A twelve-sided robot housing is closed by flat panels that slide down between corner posts. The two front ones also pass cables. Please design these.

Each post slot is 2.4 mm wide and stands at 15° to the panel. The slot bottoms leave about 70.5 mm. From housing floor to top ring there are 263 mm.

Measured from the floor and the panel's middle, seen from outside:
- height 187, middle: an ultrasonic transducer, 38.4 mm across, looks out; its 43 mm flange lies behind the panel. The holder behind it has M3 threads on a 24 × 54 mm rectangle, 54 upright.
- height 17, 15 mm left: a grommet for a 16 mm hole, with up to five leads.
- height 254, 23 mm left: an M3 earth screw.

The other front panel needs the last two on the right. The panel must be earthed through screw and flange. Twenty a year in all; it is in full view.

Left and right panels differ only in which side two holes lie. If nothing on the panel has a front or a back, one part serves both, turned over. So it stays a flat blank with plain through holes.

I laser-cut it from 1.5 mm 5052-H32, thin enough to enter a 2.4 mm slot at 15°. It is 70 mm wide, about 0.25 mm short of each slot's bottom, and 262.2 mm high, which leaves 0.8 mm under the top ring. Two 1 mm chamfers on the lower corners help it find the slots.

The transducer looks through a 39 mm hole, 0.3 mm clear all round, and its flange has 2 mm of sheet to bear on. The four holder screws and the earth screw have 3.4 mm holes, and the leads a 16 mm one.

Paint covers both faces, as either may show. It is scraped off under the earth screw's nut and the transducer's flange, where current must pass.

The part in FreeCAD (millimetres):

```python
"""Front facet, drawn lying flat: y is the height from the housing's floor, and +z is outward. Has a hole for the earth screw, with the paint scraped off under its nut, and near the floor the hole for the leads' grommet. The other front panel is the same part turned over."""

import FreeCAD as App
import Part
from FreeCAD import Vector

CLEAR = {3: 3.4, 4: 4.5, 5: 5.5}
SHEET_T = 1.5


def grid_of(dx, dy, centre=(0, 0)):
    return [(centre[0] + i * dx / 2, centre[1] + j * dy / 2) for i, j in ((-1, -1), (1, -1), (1, 1), (-1, 1))]


PLATE_T = 5
TURNING_Z = 168
ENCLOSURE_Z = TURNING_Z + 2 * PLATE_T
RING_Z = 441
ENCLOSURE_H = RING_Z - ENCLOSURE_Z
FACET_W, FACET_H, FACET_LEAD_IN = 70, ENCLOSURE_H - 0.8, 1
SONAR_Y, SONAR_HOLE, SONAR_SCREWS = 365 - ENCLOSURE_Z, 39, grid_of(24, 54)
EARTH_STUD = (-23, ENCLOSURE_H - 9)
LEAD_HOLE = (-15, 17)
LEAD_HOLE_D = 16


def holes(shape, points, d):
    """Cuts holes right through the sheet."""
    return shape.cut([Part.makeCylinder(d / 2, SHEET_T + 2, Vector(x, y, -1)) for x, y in points])


def about(centre, points):
    return [(centre[0] + x, centre[1] + y) for x, y in points]


def make_facet():
    """The paint is scraped off under the transducer's flange, whose return lead earths the facet."""
    w = FACET_W / 2
    outline = Part.makePolygon([
        Vector(-w + FACET_LEAD_IN, 0, 0),
        Vector(w - FACET_LEAD_IN, 0, 0),
        Vector(w, FACET_LEAD_IN, 0),
        Vector(w, FACET_H, 0),
        Vector(-w, FACET_H, 0),
        Vector(-w, FACET_LEAD_IN, 0),
        Vector(-w + FACET_LEAD_IN, 0, 0),
    ])
    facet = Part.Face(outline).extrude(Vector(0, 0, SHEET_T))
    facet = holes(facet, [(0, SONAR_Y)], SONAR_HOLE)
    return holes(facet, about((0, SONAR_Y), SONAR_SCREWS), CLEAR[3])


part = make_facet()
part = holes(part, [EARTH_STUD], CLEAR[3])
part = holes(part, [LEAD_HOLE], LEAD_HOLE_D)

result = part
Part.show(result)
```
